We need 80 a year of a soft lining for the forearm pads of a hand exoskeleton, two in each device, one above the arm and one below. The pad's inside is a cylinder of 59.4 mm radius, 52 mm long and about 60 mm wide. At the lining's centre a muscle sensor, 20 mm along the arm by 12 mm across, stands 2.4 mm out of the pad and must touch the skin; its 1.2 mm lead leaves along the centre line toward the elbow. Two M3 screws are turned with a 2 mm hexagon key while the lining is in place. They sit level with the sensor's middle, 12.5 mm to one side and 16.5 mm to the other, and the sides swap between the two pads. The lining is worn against sweaty skin and must peel off for replacement.

The sensor's height sets the thickness: 2 mm foam leaves it 0.4 mm proud, so it touches the skin while the foam carries the arm. Foam this thin is cut flat by laser and bends into the pad by hand, held with double-sided tape. It must be closed-cell, so that it doesn't soak up sweat: order cross-linked polyethylene foam, in a grade sold for wear on the skin, and a tape made for low-surface-energy plastics, because common acrylic tape holds poorly on polyethylene. Neoprene is out, because it gives off hydrogen chloride under the laser.

The outline is 40 mm square with 12 mm corners, which keeps it inside the pad's edges and leaves none of the square's corners sharp enough to lift. A window of 21 by 13 mm clears the sensor by half a millimetre all round. From it a 3 mm slit runs to the elbow end, so the liner can be changed without unplugging the lead. Left square, the slit's four corners in the foam, two at its mouth and two at the window, would lift first, so they are rounded to 3 mm.

For the key I cut two slots, 3 mm wide and 7.4 mm long, each reaching from 10.8 to 18.2 mm off centre. They cover both screw positions, so one liner fits the upper and the lower pad.

CAD program (CadQuery, mm):

```python
"""Forearm liner, bent as it lies in the pad. The origin is on the axis of the pad's cylinder, under the lining's centre; X runs away from the elbow, Z toward the pad.
The foam is cut flat, to liner_plan and tool_slots."""

import math
import cadquery as cq

PAD_R, PAD_T, PAD_Y, LINER_T = 62, 2.6, 2, 2
RAIL_Y = 14.5
LINER_L = 40
LINER_W = 40
LINER_CORNER = 12
EMG_L = 20
EMG_W = 12
LEAD_SLIT = 3
SLIT_ROUND = 3  # the foam's corners at the slit's mouth and at the window, which would lift first if square
TOOL_SLOT = 3  # width of the key's slots, over the pad's two screws

back, mean = PAD_R - PAD_T, PAD_R - PAD_T - LINER_T / 2


def corners(points):
    """For the square corners (x, y) or (x, y, radius) of a closed outline: each one's start, middle and end."""
    spots, out = [cq.Vector(*p[:2]) for p in points], []
    for k, p in enumerate(points):
        here = spots[k]
        if len(p) < 3:
            out.append((here, None, here))
            continue
        a, b = (here - spots[k - 1]).normalized(), (spots[(k + 1) % len(spots)] - here).normalized()
        out.append((here - a * p[2], here + (b - a).normalized() * (p[2] * (math.sqrt(2) - 1)), here + b * p[2]))
    return out


def seen(p):
    """A point of the flat foam, seen from above once the foam is bent."""
    return (p.x, back * math.sin(p.y / mean))


def outline(sheet, points):
    """Draws lines and arcs through the points, as seen once bent."""
    turns = corners(points)
    last = turns[-1][2]
    sheet = sheet.moveTo(*seen(last))
    for start, middle, end in turns:
        if (start - last).Length > 1e-6:
            sheet = sheet.lineTo(*seen(start))
        if middle is not None:
            sheet = sheet.threePointArc(seen(middle), seen(end))
        last = end
    return sheet.close()


def liner_plan():
    """The liner, flat: X along the arm."""
    l, w = LINER_L / 2, LINER_W / 2
    points = [(-l, -w, LINER_CORNER), (l, -w, LINER_CORNER), (l, w, LINER_CORNER), (-l, w, LINER_CORNER)]
    a, b, s = EMG_L / 2 + 0.5, EMG_W / 2 + 0.5, LEAD_SLIT / 2
    return points + [(-l, s, SLIT_ROUND), (-a, s, SLIT_ROUND), (-a, b), (a, b), (a, -b), (-a, -b), (-a, -s, SLIT_ROUND), (-l, -s, SLIT_ROUND)]


def tool_slots():
    """Where a hexagon key passes the forearm liner, either way round."""
    r, half = TOOL_SLOT / 2, PAD_Y + TOOL_SLOT / 2 + 0.2
    return [[(x * r, s * RAIL_Y + y * half, r) for x, y in ((-1, -1), (1, -1), (1, 1), (-1, 1))] for s in (-1, 1)]


plan = outline(cq.Workplane("XY"), liner_plan())
for slot in tool_slots():
    plan = outline(plan, slot)

# the foam's outer skin, against the pad
patch = (
    cq.Workplane("YZ", origin=(-30, 0, 0))
    .circle(back)
    .extrude(60)
    .intersect(plan.extrude(80))
    .faces(">Z")
    .val()
)
foam = cq.Solid.makeSolid(patch.thicken(-LINER_T).Shells()[0])

result = cq.Workplane(obj=foam)
```
